Background: the last gear in each of a wheelchair's two drive units turns the wheel's shaft. It runs in grease, in a closed case.

- Mates with a hardened 17-tooth spur pinion: module 1.25, 20 degree pressure angle, 16 mm wide, centre distance 53.125 mm. Its teeth are thinned by 0.08 mm.
- Ratio 4:1.
- Sits on a shaft of 18.05 mm diameter, against a shoulder. The seat is 14 mm long, of which the first 1 mm is a tapered lead-in, and the pinion overlaps it by 1 mm at each end.
- There is no room for a key on this seat.
- Torque: 19 N m rated, 38 N m peak, both ways, at up to 167 rpm.
- The rider sits just above: the mesh needs a little backlash, but no rattle.
- Every gram counts, as the chair is lifted into cars.
- 6,000 a year.

A 4:1 ratio on 17 teeth means 68 teeth, with an 85 mm pitch circle and 87.5 mm outside. The gear fills the 14 mm seat.

At 38 N m the teeth carry 38 / 0.0425 = 894 N, about 120 MPa at their roots. Wear decides more than strength, so I take 16MnCr5, hobbed and then case-hardened. The teeth are thinned by 0.08 mm for backlash; with the pinion's, that makes 0.16 mm at the pitch circle.

Without a key, the bore must grip. It is ground to 18.00 mm after hardening and pressed on with 0.05 mm of interference. Counting only the ring of metal inside the lightening holes, that gives about 190 MPa of pressure and, at a friction of 0.12, some 145 N m over the 12.5 mm that grip: nearly four times the peak. Half-millimetre chamfers lead the shaft in.

Six 20 mm holes on a 25.75 mm radius take out weight. They leave 5 mm under the teeth and nearly 7 mm round the bore.

The model, in build123d:

```python
"""Output wheel. Z runs outward along the shaft from the chair's middle: the gear lies from 229 to 243, where the shoulder is."""

import math
from functools import cache
from build123d import *

def polar(centre, radius, angle):
    return (centre[0] + radius * math.cos(math.radians(angle)), centre[1] + radius * math.sin(math.radians(angle)))


def hole(at, along, d, depth, **more):
    """A hole from its mouth; depth is that of its full diameter."""
    return dict(at=tuple(at), along=tuple(along), d=d, depth=depth, **more)


DOWN = (0, 0, -1)
LEAD_IN = 0.5
MODULE_2 = 1.25
GEAR = 68
BACKLASH = 0.08
OUTPUT_WHEEL = (MODULE_2, 18, 229, 243, 20)


def turned(profile, angle=360):
    """A profile of (radius, z), turned about Z."""
    return Solid.revolve(Face(Wire.make_polygon([(r, 0, z) for r, z in profile])), angle, Axis.Z)


def bores(holes):
    """What these holes take away."""
    solids = []
    for h in holes:
        r, deep = h.get("ream", h["d"]) / 2, h["depth"]
        mouth = h.get("tap", 2 * r) / 2
        sink = max(h.get("countersink", 0) / 2 - mouth, 0)
        profile = [(0, -1), (mouth + sink, -1), *([(mouth + sink, 0), (mouth, sink)] if sink else [])]
        if "tap" in h:
            profile += [(mouth, h["tap_depth"]), (r, h["tap_depth"])]
        if "ream" in h:
            profile += [(r, deep - 0.5), (h["d"] / 2, deep - 0.5)]
        if h.get("cored"):
            profile += [(r - deep * math.tan(math.radians(h.get("draft", 0))), deep), (0, deep)]
        else:
            profile += [(h["d"] / 2, deep), (0, deep if h.get("flat") else deep + 0.3 * h["d"])]
        solids.append(Plane(h["at"], z_dir=h["along"]) * turned(profile))
    return solids


def finished(blank, holes=(), datum=(0, 0)):
    """A blank with its holes, moved so that datum, (x, y), becomes its origin."""
    with BuildPart() as piece, Locations((-datum[0], -datum[1])):
        add(blank)
        if holes:
            add(bores(holes), mode=Mode.SUBTRACT)
    return piece.part


def shaft(profile, bore=0):
    """A turned piece from its outside, (radius, z)."""
    return turned([(bore / 2, profile[0][1]), *profile, (bore / 2, profile[-1][1])])


def lead_ins(bore, low, high):
    """The chamfers at both ends of a bore."""
    return [turned([(0, z), (bore / 2 + LEAD_IN, z), (bore / 2, z + way * LEAD_IN), (0, z + way * LEAD_IN)]) for z, way in ((low, 1), (high, -1))]


def ring(outside, inside, low, high):
    return shaft([(outside / 2, low), (outside / 2, high)], inside)


def teeth(module, count):
    """The outline of a spur gear with 20 degree involute teeth; one stands on +X."""
    pitch = module * count / 2
    base, tip, root = pitch * math.cos(math.radians(20)), pitch + module, pitch - 1.25 * module
    roll = lambda r: math.tan(math.acos(min(base / r, 1))) - math.acos(min(base / r, 1))
    half = lambda r: math.degrees((math.pi * module / 2 - BACKLASH) / (2 * pitch) + roll(pitch) - roll(r))
    low = max(base, root)
    flank = [low + (tip - low) * k / 4 for k in range(5)]
    edges = []
    for k in range(count):
        spot = lambda r, a: Vector(*polar((0, 0), r, k * 360 / count + a))
        edges += [Edge.make_spline([spot(r, -half(r)) for r in flank]), Edge.make_three_point_arc(spot(tip, -half(tip)), spot(tip, 0), spot(tip, half(tip))), Edge.make_spline([spot(r, half(r)) for r in reversed(flank)])]
        gap = [spot(low, half(low)), spot(root, half(low)), spot(root, 360 / count - half(low)), spot(low, 360 / count - half(low))]
        edges += [Edge.make_line(a, b) for a, b in zip(gap, gap[1:]) if (a - b).length > 1e-6]
    return Face(Wire(edges))


def toothed(blank, module, count, low, high):
    with BuildPart() as gaps:
        add(ring(module * (count + 4), 0, low, high))
        add(Solid.extrude(Pos(0, 0, low) * teeth(module, count), (0, 0, high - low)), mode=Mode.SUBTRACT)
    with BuildPart() as gear:
        add(blank - gaps.part)
    return gear.part


def wheel_holes(module, bore, low, high, d):
    return [hole((*polar((0, 0), (bore + module * GEAR) / 4, 60 * k), high), DOWN, d, high - low + 1) for k in range(6)]


def gear_wheel(module, bore, low, high, d):
    blank = ring(module * (GEAR + 2), bore, low, high).cut(*lead_ins(bore, low, high))
    return toothed(finished(blank, wheel_holes(module, bore, low, high, d)), module, GEAR, low, high)


@cache
def make_output_wheel():
    return gear_wheel(*OUTPUT_WHEEL)


result = make_output_wheel()
```
